The vacuum head hangs from a mast, but its cups reach out to one side. A slanted brace from the mast's top plate to the head's frame is to hold that side up. You are designing the brace's middle piece.

Its two pivots are 587.5 mm apart, on a line leaning 21.5 degrees from upright. At each pivot stands a 45 mm square stub that ends 26 mm past the pivot, toward the brace. A pair of side plates, 45 mm apart, reaches from each pivot along the brace, with 9 mm holes at 80 and 150 mm from it. With a full 25 kg load hanging from the outer cups and lifted at 3 m/s², the brace is pulled with about 510 N. Keep it light, since it travels with the head. Twelve a year.

The side plates stand 45 mm apart, which is the width of common slotted aluminium profile, so a piece of 45 x 45 in 6063 fits between them without spacers or machining. A pull of 510 N is little for it; the section is chosen for the fit and the low weight.

I end the strut 45 mm short of each pivot. The stub's corner reaches about 32 mm along the leaning line, so some 12 mm stay free and both ends can be sawn square. The length is 587.5 - 90 = 497.5 mm.

Two 9 mm cross holes at each end, 35 and 105 mm in, meet the plates' holes and take M8 screws. Two screws 70 mm apart keep strut and plates in line, so only the stubs' pivots set the angle. The piece is sawn and drilled.

The model, in CadQuery:

```python
"""Strut, stood upright on its lower end; the lower pivot lies 45 mm below the origin."""

import math
import cadquery as cq


def pair(half, middle=0):
    return [middle - half, middle + half]


T13 = 12.7
T19 = 19.05
T25 = 25.4
T38 = 38.1
CORE = {4: 3.3, 5: 4.2, 6: 5, 8: 6.8, 10: 8.5, 12: 10.2, 16: 14}
CLEAR = {4: 4.5, 5: 5.5, 6: 6.6, 8: 9, 10: 11, 12: 13.5, 16: 18}
CELL, SLOT_LIP = 45, 4  # slotted profiles, 10 mm slot
COLUMN_Z = 2580
LIFT = 100
FLOAT_Z = COLUMN_Z - T19 - LIFT - T38
SWIVEL_H = 66
TABLE_H = 16
DISC_Z = FLOAT_Z - T25 - SWIVEL_H - TABLE_H - T19
HEAD_Z = DISC_Z - T19
FRAME_TOP = 1650
DECK_TOP = FRAME_TOP + T13
STRUT_LEAN = 21.5
PIVOT_AT = 34
CHEEK_HOLES = (0, 80, 150)
STRUT_RISE = HEAD_Z - DECK_TOP - 2 * PIVOT_AT
STRUT_SPAN = STRUT_RISE / math.cos(math.radians(STRUT_LEAN))


def slotted_profile(length):
    """Aluminium profile of one cell, with a T-slot in each face and an M8 screw port."""
    slot = [(5, 1), (5, -SLOT_LIP), (8.5, -SLOT_LIP), (8.5, -10.5), (6, -12.5)]
    profile = (
        cq.Workplane("XY")
        .rect(CELL, CELL)
        .extrude(length)
        .edges("|Z")
        .fillet(2)
        .faces(">Z")
        .workplane()
        .pushPoints([(x, y) for x in pair(16.3) for y in pair(16.3)])
        .rect(9, 9)
        .cutThruAll()
        .faces(">Z")
        .workplane(origin=(0, 0, length))
        .hole(CORE[8])
    )
    mouth = (
        cq.Workplane("XY", origin=(0, CELL / 2, 0))
        .polyline([(-x, y) for x, y in slot] + slot[::-1])
        .close()
        .extrude(length)
    )
    for angle in (0, 90, 180, 270):
        profile = profile.cut(mouth.rotate((0, 0, 0), (0, 0, 1), angle))
    return profile


holes = (
    cq.Workplane("XZ")
    .pushPoints([(0, z - CELL) for hole in CHEEK_HOLES[1:] for z in (hole, STRUT_SPAN - hole)])
    .circle(CLEAR[8] / 2)
    .extrude(CELL / 2, both=True)
)

result = slotted_profile(STRUT_SPAN - 2 * CELL).cut(holes)
```
